Fifty of these a year keep two tendons in place along a gloved finger in a hand orthosis. The finger is 17 mm thick at this point, under 0.5 mm of knit; the guide must pass a joint 3 mm thicker on its way there, and still fit a finger 2 mm thinner once a hook-and-loop band is closed round it. On the palm side runs a 0.5 mm line with up to 34 N, in a liner 1.6 mm outside that flares to 2.5 mm at both ends. On the back a woven tape, 10 by 0.4 mm, slides along the knit. The joints before and behind are at least 22 mm apart, and the guide must stay 5 mm or more from each joint's axis; the fingers on either side are close. The guide is to be sewn to the glove.

One size must pass a thick joint and then fit a thin finger, so the guide is a ring with an 8.5 mm opening at one side. Its sides are only 0.8 mm thick: they spring apart over the joint, follow the band, and take little room between the fingers.

Material goes where the tendons are. The palm side is 3.2 mm thick, enough to close round the liner's 2.5 mm flares; a closed eye cannot lose its line when the finger bends. The back is 2 mm thick and has a recess 0.6 mm deep and 10.6 mm wide, in which the tape slides on the knit and not on skin.

It is 7 mm long, which leaves 15 of the 22 mm between the joints free to bend. Two 1.2 mm holes opposite the opening take the stitches.

PA12 from the powder printer stands repeated flexing in thin walls and needs no supports inside the ring.

The model, in OpenSCAD:

```openscad
// Small guide.

$fn = 192;
eps = 0.01;

PTFE_D = 1.6;
PTFE_PLAY = 0.1;
BELL_D = 2.5;
BELL_L = 1.6;
TAPE_W = 10;
KNIT_T = 0.5;
GUIDE_SIDE = 0.8;
GUIDE_PALM = 3.2;
GUIDE_BACK = 2;
TUNNEL_T = 0.6;
TAPE_PLAY = 0.6;
STITCH_D = 1.2;
STITCH_PITCH = 4;
GUIDE_W = 7;

radius = 8.5;
width = GUIDE_W;

// A round way down from z = 0 with a bell at each end.
module trumpet(d, mouth, length) {
    flare = (mouth - d) / 2;
    bell_r = (flare * flare + BELL_L * BELL_L) / (2 * flare);
    steps = 16;
    // radius and distance from the throat, from the throat to the mouth
    bell = [for (k = [0:steps])
        let (a = asin(BELL_L / bell_r) * k / steps)
        [d / 2 + bell_r * (1 - cos(a)), bell_r * sin(a)]];

    rotate_extrude()
        polygon(concat(
            [[0, -length - eps], [mouth / 2, -length - eps]],
            [for (k = [steps:-1:0]) [bell[k][0], BELL_L - length - bell[k][1]]],
            [for (k = [0:steps]) [bell[k][0], bell[k][1] - BELL_L]],
            [[mouth / 2, eps], [0, eps]]
        ));
}

module guide_outline(radius) {
    translate([(GUIDE_BACK - GUIDE_PALM) / 2, 0])
        scale([radius + KNIT_T + (GUIDE_BACK + GUIDE_PALM) / 2, radius + KNIT_T + GUIDE_SIDE])
            circle(r = 1);
}

// Where the flexor passes a guide.
function eye_y(radius) = -(radius + KNIT_T + GUIDE_PALM / 2);

// A ring that is open at one side: it springs over a joint 3 mm thicker, and its band draws it down on a finger 2 mm thinner.
// The extensor is a tape here, and runs in a tunnel.
module guide_ring(radius, width) {
    inside = radius + KNIT_T;
    tunnel_w = TAPE_W + TAPE_PLAY;

    difference() {
        rotate([90, 0, 90])
            linear_extrude(width)
                difference() {
                    guide_outline(radius);
                    circle(r = inside);
                    // tunnel
                    intersection() {
                        circle(r = inside + TUNNEL_T);
                        translate([0, -tunnel_w / 2])
                            square([2 * inside, tunnel_w]);
                    }
                    // opening
                    translate([-radius / 2, 0])
                        square([radius, 2 * inside]);
                }
        // stitch holes
        for (side = [-1, 1])
            translate([width / 2, side * STITCH_PITCH / 2, -2 * inside])
                cylinder(d = STITCH_D, h = 2 * inside);
    }
}

difference() {
    guide_ring(radius, width);
    // The hole for a liner
    translate([width, eye_y(radius), 0])
        rotate([0, 90, 0])
            trumpet(PTFE_D + PTFE_PLAY, BELL_D, width);
}
```
